The right upper arm of a posable toy robot is a hollow shell in two halves. Yours faces away from the body; its partner carries the screw heads, so that none show.

The datum is the lift axis, which runs front to back in the plane where the halves meet. There the arm hangs on a boss about 7 mm across, between two cheeks 11.8 mm apart. Pads on the front cheek stand 5.65 mm from the arm's middle, and a rubber friction ring in the rear cheek presses the arm toward them. Above its neck the arm must stay within 11.4 mm of this axis, and within 9.2 mm at its front and back faces. It lifts from -8° to 90°, where the outer side of your half's neck meets a stop 6.65 mm from the axis.

The elbow axis lies 33.5 mm below and runs sideways. The forearm's end is a tongue reaching 6.4 mm to each side of the joint plane, rounded to 7.2 mm radius, with a 7.25 mm eye. It bends 77° forward from straight.

The shell takes a 50 N pull on the hand, and drops. Screws are 2 mm tapping screws. 200,000 a year.

ABS takes the drops, and a half shell with a 1.5 mm wall comes out of a plain two-plate mould.

The lift boss lies in the joint plane, so each half has half of the 7.25 mm eye. A pull on the hand bears on the top of that eye and tries to spread the halves. I therefore put one screw boss above the eye, 6.2 mm over the axis, and another 21.4 mm below it. Two webs stiffen the narrow neck between eye and biceps. The top is 11.2 mm wide and clears the cheeks by 0.3 mm a side and the front pads by 0.05 mm. The neck's outer side lies up to 6.6 mm from the axis, so the arm reaches 90° before it meets the stop.

At the elbow this half carries the journal: a boss 6.8 mm across behind its 4.3 mm nose and about 7.1 mm at the root, through draft. It also pilots the elbow screw, so one feature is both pivot and fastening. The cheek beside the tongue leaves 0.1 mm.

The mouth is open in front for the forearm's swing. A thin rib closes it above, so nobody looks into the hollow arm.

CAD program (build123d, mm):

```python
"""Right upper arm outer."""

import math
from functools import cache
from itertools import accumulate
from typing import NamedTuple
from build123d import *

KNEE_Z = 91
UPPER_ARM = 33.5
WALL = 1.5
DRAFT, BOSS_DRAFT = 1.5, 0.7
SEAM = 0.05  # each rim stands this far off the parting, so that the bosses take the screws' pull
REACH = 45  # bosses and ribs are drawn so far, and end in the wall
PILOT, CLEAR_HOLE, COUNTERBORE = 1.7, 2.3, 4.4  # the pilot narrows to 1.55 over the screw's grip
BOSS, HEAD_BOSS, BOSS_FLOOR, BOSS_NEST = 4.3, 6.7, 1.4, 1
PIVOT, PIVOT_PLAY = 7, 0.25  # knee, elbow and shoulder journals
RING_ROOM = 1.1


class Form(NamedTuple):
    """A skin, lofted through rows. pull: the axis along which its halves part. edge: how far its corners are rounded.
    crown: the bulge of its broad side. lean: its draft. flat: creased at each row. taper: how much narrower it is behind."""
    rows: tuple
    pull: str
    edge: float = 1.5
    crown: float = 0.4
    lean: float = 3
    flat: bool = False
    splay: float = 0
    taper: float = 0


def sideways(rows, side):
    """Rows (z, front, back, outer half width, inner half width, corner cut) as those of the outer (1) or the inner (-1) half."""
    return tuple((z, front, back, outer if side > 0 else inner, *[cut] * 4) for z, front, back, outer, inner, cut in rows)


DRUM_W = 5.6
DRUM = tuple((z, -DRUM_W, DRUM_W, outer, inner, 2.2) for z, outer, inner in ((-22, 6.3, 6), (-11.5, 6.55, 6.1), (-8.2, 6.6, 6.6), (-4.3, 9.8, 7.9), (0, 11, 9), (4.5, 9.4, 7.8), (7, 7, 5.7), (8.9, 3.8, 3)))
DRUM_FORM = {s: Form(sideways(DRUM, s), "x", edge=1, crown=0.2, lean=1.5) for s in (-1, 1)}
BICEPS = ((-34, -4, 11, 10, 9.4, 3), (-25.5, -10.3, 12, 11, 9.8, 3), (-20.5, -11.3, 11.6, 11, 9.8, 3.3), (-17, -8, 9, 9.3, 8, 3))
BICEPS_FORM = {s: Form(sideways(BICEPS, s), "x", flat=True) for s in (-1, 1)}
ELBOW_R, ELBOW_W, ELBOW_FACE = 7.5, 6.4, {1: 11.5, -1: 10.4}
ELBOW_SCREW, BICEPS_SCREW = (0, -UPPER_ARM, -2), (0, -21.4, -1)
DRUM_SCREW, NECK_WEB = (0, 6.2, 0), (1.1, 2.5)  # the screw that shuts the shoulder's eye from above, and each of the two webs under it


def half_outline(form, row):
    """The corners (along the parting, along the pull) of a row's half section."""
    if len(row) == 5:  # an oval
        _, v0, v1, h, n = row
        turns = [math.radians(t) for t in (0, 9, 27, 48, 69, 90, 111, 132, 153, 171, 180)]
        grow = (1, 1.008, 1.017, 1.022, 1.02, 1.014, 1.02, 1.022, 1.017, 1.008, 1)
        ring = [(math.cos(t) * r, math.sin(t) * r) for t, g in zip(turns, grow) for r in [g * (abs(math.cos(t)) ** n + math.sin(t) ** n) ** (-1 / n)]]
        return [((v0 + v1) / 2 - (v1 - v0) / 2 * c * (1 - 0.05 * s), h * s) for c, s in ring]
    _, v0, v1, h, a0, b0, a1, b1 = row
    h0, h1, lean = h - form.crown, h - form.crown - form.taper, math.tan(math.radians(form.lean))
    return [(v0, 0), (v0 + lean * (h0 - b0), h0 - b0), (v0 + a0, h0), ((v0 + a0 + v1 - a1) / 2, h - form.taper / 2), (v1 - a1, h1), (v1 - lean * (h1 - b1), h1 - b1), (v1, 0)]


def through(rows, count):
    """So many rows at even steps, on curves that pass through the given ones and never overshoot them."""
    steps = [math.hypot(b[0] - a[0], max(abs(v - u) for u, v in zip(a[1:4], b[1:4]))) for a, b in zip(rows, rows[1:])]
    rates = [[(v - u) / h for u, v in zip(a, b)] for a, b, h in zip(rows, rows[1:], steps)]
    slopes = [rates[0], *([2 * p * q / (p + q) if p * q > 0 else 0 for p, q in zip(a, b)] for a, b in zip(rates, rates[1:])), rates[-1]]
    starts, out = [0, *accumulate(steps)], []
    for i in range(count):
        s = i * starts[-1] / (count - 1)
        k = max(j for j in range(len(steps)) if starts[j] <= s)
        t, h = (s - starts[k]) / steps[k], steps[k]
        out.append([(1 + 2 * t) * (1 - t) ** 2 * a + t * (1 - t) ** 2 * h * p + t * t * (3 - 2 * t) * b + t * t * (t - 1) * h * q for a, b, p, q in zip(rows[k], rows[k + 1], slopes[k], slopes[k + 1])])
    return out


def inset(nets, wall, closed):
    """Sections (level, corners) moved in by a wall's thickness, square to the skin."""
    out = []
    for k, (level, corners) in enumerate(nets):
        moved, n = [], len(corners)
        for j, p in enumerate(map(Vector, corners)):
            sides = [(Vector(corners[(i + 1) % n]) - Vector(corners[i])).normalized() for i in (j - 1, j) if closed or 0 <= i < n - 1]
            way = Vector(sides[0].Y + sides[-1].Y, -sides[0].X - sides[-1].X).normalized() * (-1 if closed else 1)
            if len(sides) == 1:
                way = Vector(math.copysign(1, way.X), 0)
            slopes = [math.hypot(1, (Vector(near[j]) - p).dot(way) / (at - level)) for at, near in nets[max(k - 1, 0):k] + nets[k + 1:k + 2]]
            moved.append(tuple(p + way * wall * min(sum(slopes) / len(slopes), 3) / abs(way.cross(sides[0]).Z))[:2])
        out.append((level, moved))
    return out


def between(nets, low, high):
    """The sections from one level to another; the outermost are moved there."""
    def at(level):
        k = min(max(sum(n[0] <= level for n in nets) - 1, 0), len(nets) - 2)
        t = min(max((level - nets[k][0]) / (nets[k + 1][0] - nets[k][0]), -0.3), 1.3)
        return level, [(a + (c - a) * t, b + (d - b) * t) for (a, b), (c, d) in zip(nets[k][1], nets[k + 1][1])]
    return [at(low), *(n for n in nets if low + 0.3 < n[0] < high - 0.3), at(high)]


def rounded_curve(points, edge):
    """One smooth curve along a polygon, with its corners rounded over a length."""
    poles = [points[0]]
    for a, b in zip(points, points[1:]):
        f = min(edge / (b - a).length, 1 / 3)
        poles += [a + (b - a) * f, b + (a - b) * f, b] if edge else [b]
    return Edge.make_bspline(poles, [0, 0, 0, *range(len(poles) - 2), *[len(poles) - 3] * 3], 3)


def spot(pull, u, v, z):
    """The point u along the pull, v along the parting and z high."""
    return Vector({"x": (u, v, z), "y": (v, u, z), "z": (v, z, u)}[pull])


def parting(form, side, off=0):
    """The plane where a form's halves meet, facing that side."""
    return Plane(spot(form.pull, side * off, 0, KNEE_Z), z_dir=spot(form.pull, side, 0, side * form.splay))


@cache
def skin(form, side, wall=0, seam=SEAM):
    """The half of a form on one side of its parting. With a wall: the room inside it; with a negative one: the skin raised by so much."""
    closed = isinstance(form.rows[0][1], tuple)
    rows = form.rows if form.flat else through(form.rows, 3 * len(form.rows))
    nets = [(r[0], list(r[1]) if closed else half_outline(form, r)) for r in rows]
    if wall:
        low, high = nets[0][0] + (-1 if closed else wall), nets[-1][0] - wall
        nets = between(inset(nets, wall, closed), low, high)
        if not form.flat:
            nets = [(r[0], list(zip(r[4::2], r[5::2]))) for r in through([(z, c[0][0], c[-1][0], c[len(c) // 2][1], *(v for p in c for v in p)) for z, c in nets], len(rows))]
    wires = []
    for level, corners in nets:
        if closed:
            wires.append(rounded_polygon([spot("y", side * level, v, z) for v, z in corners], form.edge))
            continue
        tilt = math.tan(math.radians(DRAFT)) * (1 - 2 * (level - nets[0][0]) / (nets[-1][0] - nets[0][0]))  # draft on both ends
        ends = [(p[0] - (q[0] - p[0]) / q[1], -1) for p, q in (corners[:2], corners[:-3:-1])]
        points = [spot(form.pull, side * u + form.splay * (KNEE_Z - level), v, level + tilt * u) for v, u in (ends[0], *corners[1:-1], ends[1])]
        wires.append(Wire([rounded_curve(points, form.edge * (len(form.rows[0]) > 5)), Edge.make_line(points[-1], points[0])]))
    return Solid.make_loft(wires, form.flat).split(parting(form, side, seam if wall <= 0 else -0.5))


def grown(outline, by):
    """A polygon moved outward all round."""
    area = sum(a[0] * b[1] - a[1] * b[0] for a, b in zip(outline, (*outline[1:], outline[0])))
    return inset([(0, outline), (1, outline)], -by if area > 0 else by, True)[0][1]


def box_outline(v0, v1, z0, z1):
    return (v0, z0), (v1, z0), (v1, z1), (v0, z1)


def rounded_polygon(points, edge):
    """A polygon with an arc in each corner, which begins so far before the corner."""
    arcs = []
    for a, p, b in zip(points[-1:] + points, points, points[1:] + points[:1]):
        if (a - p).cross(b - p).length < 1e-6:
            continue
        reach = min(edge, 0.42 * (a - p).length, 0.42 * (b - p).length)
        arcs.append(Edge.make_tangent_arc(p + (a - p).normalized() * reach, p - a, p + (b - p).normalized() * reach))
    return Wire([e for arc, after in zip(arcs, arcs[1:] + arcs[:1]) for e in (arc, Edge.make_line(arc @ 1, after @ 0))])


def prism(outline, pull, start, end, draft=DRAFT, edge=0, true=None):
    """An outline (along the parting, high) drawn along the pull. It narrows from start to end by the draft, and has its given size at start, or at true."""
    slope, true = math.tan(math.radians(draft)) * math.copysign(1, end - start), start if true is None else true
    a, b = ([spot(pull, u, v, z) for v, z in grown(outline, (true - u) * slope)] for u in (start, end))
    if edge:
        return Solid.make_loft([rounded_polygon(ring, edge) for ring in (a, b)], True)
    sides = [(a[k - 1], a[k], b[k], b[k - 1]) for k in range(len(a))]
    return Solid(Shell([Face(Wire.make_polygon(ring)) for ring in (a, b, *sides)])).fix()


def rib(outline, pull, tip, side):
    """A rib from its tip to the wall on that side."""
    return prism(outline, pull, tip, side * REACH, -BOSS_DRAFT)


def turned(profile, pull, at=(0, 0), side=1):
    """A profile (radius, along the pull), turned about the pull through a place (along the parting, high)."""
    face = Face(Wire.make_polygon([spot(pull, side * u, at[0], at[1] + r) for r, u in profile]))
    return Solid.revolve(face, 360, Axis(spot(pull, 0, *at[:2]), spot(pull, 1, 0, 0)))


def peg(d, pull, at, start, end, draft=BOSS_DRAFT, bore=0, lead=0):
    """A pin, hole or tube along the pull, d across at its start and wider toward its end by the draft; lead: a chamfer at its start."""
    way, wide = math.copysign(1, end - start), d / 2 + abs(end - start) * math.tan(math.radians(draft))
    tip = ((d / 2 - lead, start), (d / 2, start + way * abs(lead))) if lead else ((d / 2, start),)
    mouth = ((bore / 2, start + way * 0.25), (bore / 2 + 0.2, start)) if bore else ((0, start),)
    narrow = bore and bore / 2 - abs(end - start) * math.tan(math.radians(BOSS_DRAFT))
    return turned((*mouth, *tip, (wide, end), (narrow, end)), pull, at)


def fused(*shapes):
    return shapes[0].fuse(*shapes[1:])


def behind(form, side):
    """All that lies behind the rim of a half."""
    return Solid.make_box(700, 700, 200, parting(form, side, SEAM - 200)).moved(Pos(-sum((parting(form, side).x_dir, parting(form, side).y_dir), Vector()) * 350))


def inside(features, core):
    """Bosses and ribs, ended in the middle of the wall."""
    return [solid for feature in features for solid in (feature & core).solids()]


def head_boss(pull, joint, side, d=HEAD_BOSS, reach=REACH):
    """The well for a screw's head, in the half on that side. A joint is (along the parting, high, where the bosses meet)."""
    return peg(d, pull, joint, joint[2] - side * BOSS_NEST, side * reach, lead=0.2)


def head_hole(pull, joint, side):
    """The socket that pilots the other half's boss, the screw's hole, and the room for its head and the driver."""
    meet, r = side * joint[2], BOSS / 2 + 0.1
    return turned(((0, meet - BOSS_NEST - 0.1), (r + 0.3, meet - BOSS_NEST - 0.1), (r, meet - BOSS_NEST + 0.3), (r, meet), (CLEAR_HOLE / 2, meet), (CLEAR_HOLE / 2, meet + BOSS_FLOOR),
                   (COUNTERBORE / 2, meet + BOSS_FLOOR), (COUNTERBORE / 2 + (REACH - meet) * math.tan(math.radians(BOSS_DRAFT)), REACH), (0, REACH)), pull, joint, side)


def pilot_boss(pull, joint, side):
    return peg(BOSS, pull, joint, joint[2], side * REACH, bore=PILOT, lead=0.25)


def journal_boss(pull, joint, side, reach=REACH):
    """A pilot boss that is a joint's journal too."""
    meet = side * joint[2]
    taper = (reach - meet) * math.tan(math.radians(BOSS_DRAFT))
    return turned(((PILOT / 2, meet + 0.25), (PILOT / 2 + 0.2, meet), (BOSS / 2 - 0.25, meet), (BOSS / 2, meet + 0.25), (BOSS / 2, meet + BOSS_NEST + 0.1), (PIVOT / 2 - 0.4, meet + BOSS_NEST + 0.1), (PIVOT / 2 - 0.1, meet + BOSS_NEST + 0.5),
                   (PIVOT / 2 - 0.1 + taper, reach), (PILOT / 2 - taper, reach)), pull, joint, side)


@cache
def upper_body(side, wall=0):
    """Drum, biceps and the elbow's disc; side 1 is the outer half."""
    e = ELBOW_FACE[side] - wall
    disc = ((0, 5), (ELBOW_R - wall, 5), (ELBOW_R - 0.15 - wall, e - 0.8), (ELBOW_R - 0.9 - wall, e), (4.2, e), (3.7, e - 0.5), (0, e - 0.5))
    return fused(skin(DRUM_FORM[side], side, wall), skin(BICEPS_FORM[side], side, wall), turned(disc, "x", ELBOW_SCREW, side))


@cache
def upper_core(side):
    return upper_body(side, WALL / 2) + behind(DRUM_FORM[side], side)


def upper_notches(side):
    """The mouth for the forearm's tongue, and the eye at the shoulder."""
    return [prism(box_outline(-14, ELBOW_R + 0.4, -UPPER_ARM - 12, -UPPER_ARM + ELBOW_R + 0.2), "x", -side * 2, side * (ELBOW_W + 0.1), 0.7, true=side * ELBOW_W),
            peg(PIVOT + PIVOT_PLAY, "y", (0, 0), -DRUM_W - 1, DRUM_W + 1, 0)]


def drum_well(d, floor, draft=BOSS_DRAFT):
    """The room for the drum screw's head, which is open to the top; or the boss round it."""
    y, z, _ = DRUM_SCREW
    return prism(box_outline(y - d / 2, y + d / 2, z - d / 2, z + 6), "x", floor, -15, -draft, edge=0.42 * d)


def upper_half(side):
    with BuildPart() as arm:
        add(upper_body(side))
        add(upper_body(side, WALL), mode=Mode.SUBTRACT)
        ceiling = rib(box_outline(-14, 14, ELBOW_R + 0.35 - UPPER_ARM, ELBOW_R + 1.4 - UPPER_ARM), "x", side * SEAM, side)  # shuts the mouth
        webs = [rib(box_outline(*(s * y for y in NECK_WEB), BICEPS_SCREW[1], -4.2), "x", side * 0.1, side) for s in (-1, 1)]  # stiffen the neck under the drum
        add(inside([pilot_boss("x", DRUM_SCREW, side) if side > 0 else drum_well(COUNTERBORE + 1.9, -2 * SEAM)], upper_core(side)))
        add(upper_notches(side), mode=Mode.SUBTRACT)
        add(inside([(pilot_boss if side > 0 else head_boss)("x", BICEPS_SCREW, side), ceiling, *webs], upper_core(side)))
        reach = ELBOW_FACE[side] - 1.2
        if side > 0:
            add(journal_boss("x", ELBOW_SCREW, side, reach))
        else:
            add([head_boss("x", ELBOW_SCREW, side, PIVOT - 0.2, reach), peg(PIVOT + 2.6, "x", ELBOW_SCREW, -ELBOW_W - RING_ROOM, -reach)])  # with the friction ring's seat
            add([head_hole("x", joint, side) for joint in (BICEPS_SCREW, ELBOW_SCREW)], mode=Mode.SUBTRACT)
            add([drum_well(COUNTERBORE - 0.2, -BOSS_FLOOR), peg(CLEAR_HOLE, "x", DRUM_SCREW, 1, -2, 0)], mode=Mode.SUBTRACT)
    return arm.part


@cache
def make_left_upper_arm_outer():
    return upper_half(1)


make = make_left_upper_arm_outer

with BuildPart() as piece:
    add(make().mirror(Plane.YZ))

result = piece.part
```
